- Keeps two batteries from sliding on the floor of a robot's hull, and gives their hold-down posts a footing.
- Datum: middle of the hull's flat floor, X forward. The floor is 5 mm aluminium sheet, and nothing may project below it.
- Batteries: 23 kg each, up to 173 mm along X and 260 mm across, standing side by side along X.
- Two aluminium posts, 16 mm across, stand at X 0, Y ±141 mm. They hold a bar over the batteries.
- Room: the hull is 320 mm wide inside. Round lugs, 26 mm across, point along Y near both ends; their axes lie at X ±187.7 mm, 17.1 mm above the floor.
- Load: both batteries on stairs of 40°, 46 × 9.81 × sin 40° = 290 N.
- 40 a year.

The batteries need a low fence all round, and the posts need metal under them. One flat ring does both. I laser-cut it from 6 mm 5052 sheet, which welds well to the floor, and powder-coat it with the hull.

The opening is 346.5 × 260.5 mm, so the largest cases drop in with 0.5 mm to spare each way. The end rims are only 6 mm wide. That puts the ring's edge at 179.25 mm, about 1 mm from the round lugs. The weld to the floor carries the 290 N, so a narrow rim is enough there.

The side rims are 22.75 mm wide, because a 16 mm post and its weld must stand on them. With the posts welded to the ring, no screw head hangs under the hull. At 306 mm overall, the ring leaves 7 mm to each hull side.

The part in FreeCAD (millimetres):

```python
"""Battery frame."""

import FreeCAD as App
import Part
from FreeCAD import Vector

BATTERY, BATTERY_PLAY = (173, 260, 210), 0.25  # the largest case of BCI group 24, and the frame's play round it
BATTERY_POST_Y = 141
BATTERY_FRAME_T = 6


def rounded_plate(length, width, radius):
    """A plate centred on the Z axis, standing on XY, with its upright edges rounded."""
    plate = Part.makeBox(length, width, BATTERY_FRAME_T, Vector(-length / 2, -width / 2, 0))
    upright = [e for e in plate.Edges if e.BoundBox.ZLength > BATTERY_FRAME_T / 2]
    return plate.makeFillet(radius, upright)


outer = rounded_plate(2 * (BATTERY[0] + BATTERY_PLAY + BATTERY_FRAME_T), 2 * BATTERY_POST_Y + 24, 8)
opening = rounded_plate(2 * (BATTERY[0] + BATTERY_PLAY), BATTERY[1] + 2 * BATTERY_PLAY, 4)
frame = outer.cut(opening)

result = frame
Part.show(result)
```
